To change a motor's brushes, a user unscrews this closure with an ordinary screwdriver. It goes into an insulating holder threaded M14 x 1 for 5.4 mm from its mouth, with a 13 mm hole below, and must press a live contact plate, 12.4 mm across, whose top lies 6.4 mm below the mouth; the brush spring pushes back with about 3 N. Fingers can touch the outside, the inside reaches about 100 °C, and the need is 20,000 a year.

The cap touches a live plate on one side and a hand on the other, so it has to insulate, and it must keep its clamping force when hot. Phenolic does both.

- **Nose:** 12.4 mm in diameter at its root and 2.6 mm long, it reaches past the thread through the 13 mm hole and presses nearly the whole contact plate.
- **Thread:** M14 x 1 over the outer 4 mm. With the nose seated, 3.8 turns are in the holder, 3 of them at full depth between the chamfers.
- **Length:** 6.6 mm in all, against 6.4 mm of depth. The cap bears on the plate before it can bottom, and stands only 0.2 mm proud.
- **Slot:** 9 mm long, 1.4 mm wide and 1.8 mm deep for a flat blade; 4.8 mm of material stays under it.

It is moulded as a plain blank with its slot, and the thread is cut afterwards, which spares an unscrewing mould. Both ends of the thread have 0.5 mm chamfers to start it cleanly.

CAD program (CadQuery, mm):

```python
"""Brush cap. z = 0 is the nose's tip, which lies 6.4 below the holder's mouth when seated; z points outward."""

import math
import cadquery as cq

DRAFT, POCKET_DRAFT = 1.5, 3
CAP_THREAD = 14
CAP_T = 6.6
CAP_SLOT = (9, 1.4, 1.8)
CAP_NOSE_D = 12.4
CAP_NOSE_L = 2.6
CHAMFER = 0.5

cap_r = CAP_THREAD / 2
nose_r = CAP_NOSE_D / 2
tip_r = nose_r - CAP_NOSE_L * math.tan(math.radians(DRAFT))

# Threaded disc and drafted nose
cap = (
    cq.Workplane("XZ")
    .polyline([
        (0, 0),
        (tip_r, 0),
        (nose_r, CAP_NOSE_L),
        (cap_r - CHAMFER, CAP_NOSE_L),
        (cap_r, CAP_NOSE_L + CHAMFER),
        (cap_r, CAP_T - CHAMFER),
        (cap_r - CHAMFER, CAP_T),
        (0, CAP_T),
    ])
    .close()
    .revolve(360, (0, 0, 0), (0, 1, 0))
)

# Screwdriver slot
slot = cq.Sketch().rect(CAP_SLOT[1], CAP_SLOT[0]).vertices().fillet(0.5)
cap = (
    cap.copyWorkplane(cq.Workplane("XY", origin=(0, 0, CAP_T)))
    .placeSketch(slot)
    .cutBlind(-CAP_SLOT[2], taper=POCKET_DRAFT)
)

result = cap
```
